Please design the fixed base of an orbital shaker's drive, 1,000 a year. Datum: centre of its seat on the pan, y to the rear.

Three vertical crank shafts stand at (0, -55) and (±110, 60). Each runs in two 6001 bearings (12 x 28 x 8 mm), centred 10.5 and 34.5 mm up. All three carry one table, so their places must hold within 0.04 mm. The table's pull of 164 N turns with the shafts, 85 mm up; assume that one shaft takes it all. Shaft collars start 44.5 mm up.

The motor plate rests at (±58, 69.3), 57.5 mm up, on M5 screws. Its 80 mm motor hangs between, almost to the pan, and shifts 7 mm each way in y. A speed sensor sits at (110, 18), 42.5 mm up, on two M3 screws 15 mm apart in x. An earth-wire clip takes an M4 screw at (-110, -12). The pan's M5 screws come from below at (±110, ±130). Weight low down helps, because the machine must not creep.

Weight is wanted here and the shape has tall bosses, so the base is sand-cast iron with 2° of draft. A 7 mm web forms a ring that leaves the middle open for the motor. Pads stand 1.5 mm below it, so only they need milling underneath.

The upper bearing of a shaft that takes all the pull carries 164 × 74.5 / 24 = 509 N. Each well is 43 mm across at its root and still has 5.7 mm of wall at the ring groove. The load turns with the shaft and would make a loose outer ring creep, so the bores are 27.98 mm for a press fit. A shoulder with a 24 mm opening stops the lower bearing, and a groove above the upper one takes a retaining ring.

The three wells are bored in one setting, which holds their spacing. Four 6.6 mm holes clamp the casting for machining. Two pillars carry the motor plate and a third the sensor.

The model, in CadQuery:

```python
"""Drive base."""

import cadquery as cq

CLEAR = {3: 3.4, 4: 4.5, 5: 5.5, 6: 6.6}  # screw holes, ISO 273 medium
PITCH = {3: 0.5, 4: 0.7, 5: 0.8}


def corners(x, y):
    return [(-x, -y), (x, -y), (x, y), (-x, y)]


FOOT_H = 12
PAN_T = 1.5
FLOOR_Z = FOOT_H + PAN_T
CLIP_Y = -12
SHAFTS = [(0, -55), (110, 60), (-110, 60)]  # driven, then the idlers
SEAT = 28
RACE_W = 8
GROOVE_D = 29.4
GROOVE_W = 1.3
SHOULDER_D = 24
PRESS_SEAT = SEAT - 0.02  # the outer rings are pressed in: N7
DRAFT = 2
CAST_R = 3
SOLE = 1.5
LOWER_Z = 20
UPPER_Z = 44
WELL_Z = 56
TAP_DEPTH = 11
BASE_T, BASE_BAR, BASE_SCREWS, WELL_D, PILLAR_D = 8.5, 22, corners(110, 130), 43, 21
POST_XY = 110
BASE_CLAMPS = corners(110, 103)
BELT_SPAN = 124.3
MOTOR_Y = SHAFTS[0][1] + BELT_SPAN
MOTOR_Z = 71
PILLAR_X = 58
PILLARS = [(-PILLAR_X, MOTOR_Y), (PILLAR_X, MOTOR_Y)]
SENSOR_AT, SENSOR_PILLAR_D = (SHAFTS[1][0], SHAFTS[1][1] - 42), 26
SENSOR_SCREWS = [(SENSOR_AT[0] + x, SENSOR_AT[1]) for x in (-7.5, 7.5)]
SENSOR_TAP = 6


def tapped(points, d, depth):
    return points.cboreHole(d - PITCH[d], d, depth, depth + 0.6 * d)


def rounded(points):
    return cq.Sketch().polygon(points + points[:1]).vertices().fillet(8)


def casting(outline, window, web, pads, bosses):
    """A drafted web with pads below and filleted bosses (diameter, places, height) above; z = 0 is the pads' finished face."""
    sole = cq.Workplane("XY", origin=(0, 0, SOLE))
    part = sole.placeSketch(outline).extrude(web - SOLE, taper=DRAFT)
    part = part.cut(sole.placeSketch(window).extrude(web - SOLE, taper=-DRAFT))
    for d, places, height in bosses:
        part = part.union(
            cq.Workplane("XY", origin=(0, 0, web))
            .pushPoints(places)
            .circle(d / 2)
            .extrude(height - web, taper=DRAFT)
        )
    # the full circles on top of the web are the feet of the bosses
    part = (
        part.edges("%CIRCLE")
        .filter(lambda e: e.IsClosed() and abs(e.Center().z - web) < 0.01)
        .fillet(CAST_R)
    )
    pad = cq.Solid.makeCone(pads[0] / 2 - SOLE, pads[0] / 2, SOLE)
    return part.union(cq.Workplane("XY").pushPoints(pads[1]).eachpoint(lambda loc: pad.moved(loc)))


def base_casting():
    """Ring frame with three bearing wells, two motor pillars and the sensor's pillar."""
    x, y = BASE_SCREWS[2]
    side = (WELL_D + 9) / 2
    cross = (WELL_D + 13) / 2
    shaft_y = SHAFTS[0][1]
    tab_x = PILLAR_X + 10 - 50 / 2
    tab = (PILLAR_D + 11) / 2
    outline = rounded([
        (-x - side, -y - BASE_BAR / 2),
        (-x + side, -y - BASE_BAR / 2),
        (-x + side, shaft_y - cross),
        (x - side, shaft_y - cross),
        (x - side, -y - BASE_BAR / 2),
        (x + side, -y - BASE_BAR / 2),
        (x + side, y + BASE_BAR / 2),
        (-x - side, y + BASE_BAR / 2),
    ])
    window = rounded([
        (-x + side, shaft_y + cross),
        (x - side, shaft_y + cross),
        (x - side, MOTOR_Y - tab),
        (tab_x, MOTOR_Y - tab),
        (tab_x, MOTOR_Y + tab),
        (x - side, MOTOR_Y + tab),
        (x - side, y - BASE_BAR / 2),
        (-x + side, y - BASE_BAR / 2),
        (-x + side, MOTOR_Y + tab),
        (-tab_x, MOTOR_Y + tab),
        (-tab_x, MOTOR_Y - tab),
        (-x + side, MOTOR_Y - tab),
    ])
    well, pillar = WELL_Z - FLOOR_Z, MOTOR_Z - FLOOR_Z
    bosses = [(WELL_D, SHAFTS, well), (SENSOR_PILLAR_D, [SENSOR_AT], well), (PILLAR_D, PILLARS, pillar)]
    return casting(outline, window, BASE_T, (BASE_BAR - 3, BASE_SCREWS), bosses)


well_top = cq.Workplane("XY", origin=(0, 0, WELL_Z - FLOOR_Z))
pillar_top = cq.Workplane("XY", origin=(0, 0, MOTOR_Z - FLOOR_Z))

part = base_casting()
part = part.copyWorkplane(well_top).pushPoints(SHAFTS).cboreHole(SHOULDER_D, PRESS_SEAT, WELL_Z - LOWER_Z)
part = part.cut(
    cq.Workplane("XY", origin=(0, 0, UPPER_Z + RACE_W - FLOOR_Z))
    .pushPoints(SHAFTS)
    .circle(GROOVE_D / 2)
    .extrude(GROOVE_W)
)
part = tapped(part.copyWorkplane(pillar_top).pushPoints(PILLARS), 5, TAP_DEPTH)
part = tapped(part.copyWorkplane(well_top).pushPoints(SENSOR_SCREWS), 3, SENSOR_TAP)
part = part.copyWorkplane(well_top).pushPoints(BASE_SCREWS).hole(5)
part = part.copyWorkplane(well_top).pushPoints([(-POST_XY, CLIP_Y)]).hole(4)
part = part.copyWorkplane(well_top).pushPoints(BASE_CLAMPS).hole(CLEAR[6])

result = part
```
